An air cylinder lies along the top of a hollow beam in a vacuum gripper. Its fixed end is held by an upright ear, and this part seats the ear on the beam.

Datum: the beam's top face, on its centre line.

- The beam is mild steel tube, 50.8 mm wide with a 4.76 mm wall and outer corners of about 9.5 mm radius. It stores vacuum, so it must not be pierced.
- The ear is 12.7 mm thick and 32 mm long along the beam. Its pin must lie 45 mm above the datum, and its foot is 40.24 mm below the pin.
- The cylinder pulls with 570 N along the beam, at the pin.
- A clamp begins 70 mm away along the beam.
- Two per gripper, 120 a year.

The ear's foot ends 4.76 mm above the beam, so the pad is first of all a packing piece of that thickness. It is laser cut from 4.76 mm S235, which welds to both neighbours, and no hole or screw enters the sealed beam.

570 N at 45 mm tries to tip the ear with 26 N m. The pad is 42 mm long, 5 mm more than the ear at each end, which leaves a ledge for the ear's fillet weld. Over that length the tipping becomes a pair of forces of about 0.6 kN on the beam's wall.

It is also 42 mm wide. The beam's flat top is only about 32 mm wide, so the pad's edges overhang the rounded corners by 5 mm, and the weld can fill the groove there. The corners are rounded to 5 mm.

The model, in OpenSCAD:

```openscad
// Ear pad.

$fn = 96;

T5 = 4.76;

// An oblong from (x0, y0) to (x1, y1) with rounded corners.
module oblong(x0, x1, y0, y1, radius) {
    translate([x0 + radius, y0 + radius])
        offset(r = radius)
            square([x1 - x0 - 2 * radius, y1 - y0 - 2 * radius]);
}

linear_extrude(height = T5)
    oblong(-21, 21, -21, 21, 5);
```
